One of two long beams in the welded bed of a robot floor track. Lengths count from its near end, heights from the floor, x from the bed's centre line.

- Closed by end caps 5,120 apart.
- Rests on feet at height 60, the first at 235, then every 775.
- Outer face at x = 250 takes a welded rail seat, height 170 to 260.
- Top at 310 carries guards, screwed at x = 228 at 625, 1,915, 3,205 and 4,495, and 560 either side of each. Posts are welded on it at x = 187.
- Junction box on the outer face, centred at 2,258, height 122: four M5 at ±90 and ±15. Cables cross the beam there in three places, at 0 and ±60, to M25 glands inside.
- Earth screws, M6: outside at 2,288, height 150; inside at 2,378, height 122.
- Switch stands outside: M5 at 846 and 4,274, heights 78 and 94.
- Load: 30 kN down, anywhere.
- Keep x below 130 free for the drive.
- 60 a year.

The feet and the guards fix the height at 250, so the free choices are width and wall. I take a standard S235 tube of 250 x 100 x 6, sawn to 5,120. Its inner face then lies at x = 150, clear of the drive.

With 30 kN midway between feet, 30 x 0.775 / 4 = 5.8 kN m over about 240 cm³ gives 24 MPa, and the beam sags about 0.05 mm. At either end of the beam, 235 beyond the last foot, it is more: 30 x 0.235 = 7.1 kN m gives 29 MPa, and the end sinks about 0.1 mm. That is stiff enough for a rail. A closed section also resists the twist from a rail that hangs on one face.

The 6 mm wall takes the M5 and M6 threads directly, so no nuts are needed inside a tube that the caps close. Each crossing is in line: a plain 25 mm hole in the outer wall, and an M25 x 1.5 thread for its gland in the inner one. All threads are cut in a jig after welding, so that heat doesn't shift them, and they are masked before painting.

The part in FreeCAD (millimetres):

```python
"""Far beam. The origin is the middle of the tube, with x outward, y toward the far end and z up.
The constants count lengths from the outer face of the near end plate, 32 before the beam's near end."""

import FreeCAD as App
import Part
from FreeCAD import Vector

BED_L = 5160
END_T = 12
MID = END_T + BED_L / 2
BEAM_W, BEAM_H, BEAM_R = 100, 250, 12
BEAM_WALL = 6
BEAM_OUT, BEAM_LOW = 250, 60
BEAM_X, BEAM_Z = BEAM_OUT - BEAM_W / 2, BEAM_LOW + BEAM_H / 2
CAP_T = 20
BEAM_L = BED_L - 2 * CAP_T
FOOT_PITCH = 775
WAY_D = 25
SHEET_COUNT = 4  # guards in lengths that the brake takes
SHEET_PITCH = BED_L / SHEET_COUNT
SHEETS = [END_T + (k + 0.5) * SHEET_PITCH for k in range(SHEET_COUNT)]
GUARD_FOOT_X = 228
GUARD_FEET = (-560, 0, 560)
BOX_Y = 2290
BOX_Z = 122
BOX_WAYS = (60, 0, -60)  # power, encoder, switches
BOX_EARTH, BEAM_EARTH = (30, 28), BOX_Y + 120
BOX_SCREWS = [(x, y) for x in (-90, 90) for y in (-15, 15)]
SWITCH_Y = 138
SWITCHES = (SWITCH_Y, 2 * MID - SWITCH_Y)
SLOW_SWITCHES = (SWITCHES[0] + FOOT_PITCH, SWITCHES[1] - FOOT_PITCH)  # slow-down switches on the far beam, a braking distance before the buffers
STAND_SCREW = 35
STAND_SCREWS_Z = (78, 94)
RIGHT = Vector(1, 0, 0)
LEFT = Vector(-1, 0, 0)
DOWN = Vector(0, 0, -1)


def rounded_bar(width, height, radius):
    """A bar of the beam's length along y, centred on the origin, with its long edges rounded."""
    bar = Part.makeBox(width, BEAM_L, height, Vector(-width / 2, -BEAM_L / 2, -height / 2))
    return bar.makeFillet(radius, [e for e in bar.Edges if abs(e.Length - BEAM_L) < 0.01])


def beam_tube():
    outside = rounded_bar(BEAM_W, BEAM_H, BEAM_R)
    inside = rounded_bar(BEAM_W - 2 * BEAM_WALL, BEAM_H - 2 * BEAM_WALL, BEAM_R - BEAM_WALL)
    return outside.cut(inside)


stands = [(y + way * STAND_SCREW, z) for y, way in zip(SLOW_SWITCHES, (-1, 1)) for z in STAND_SCREWS_Z]
holes = []
for y in SHEETS:
    for k in GUARD_FEET:
        holes.append(Part.makeCylinder(5 / 2, BEAM_R, Vector(GUARD_FOOT_X - BEAM_X, y + k - MID, BEAM_H / 2), DOWN))
for y, z in BOX_SCREWS:
    holes.append(Part.makeCylinder(5 / 2, BEAM_R, Vector(BEAM_W / 2, BOX_Y + y - MID, BOX_Z + z - BEAM_Z), LEFT))
for y, z in stands:
    holes.append(Part.makeCylinder(5 / 2, BEAM_R, Vector(BEAM_W / 2, y - MID, z - BEAM_Z), LEFT))
for y in BOX_WAYS:
    holes.append(Part.makeCylinder(WAY_D / 2, BEAM_R, Vector(BEAM_W / 2, BOX_Y + y - MID, BOX_Z - BEAM_Z), LEFT))
holes.append(Part.makeCylinder(6 / 2, BEAM_R, Vector(BEAM_W / 2, BOX_Y + BOX_EARTH[0] - MID, BOX_Z + BOX_EARTH[1] - BEAM_Z), LEFT))
holes.append(Part.makeCylinder(6 / 2, BEAM_R, Vector(-BEAM_W / 2, BEAM_EARTH - MID, BOX_Z - BEAM_Z), RIGHT))
for y in BOX_WAYS:
    holes.append(Part.makeCylinder(25 / 2, BEAM_R, Vector(-BEAM_W / 2, BOX_Y + y - MID, BOX_Z - BEAM_Z), RIGHT))  # M25 x 1.5 for the glands

result = beam_tube().cut(holes)
Part.show(result)
```
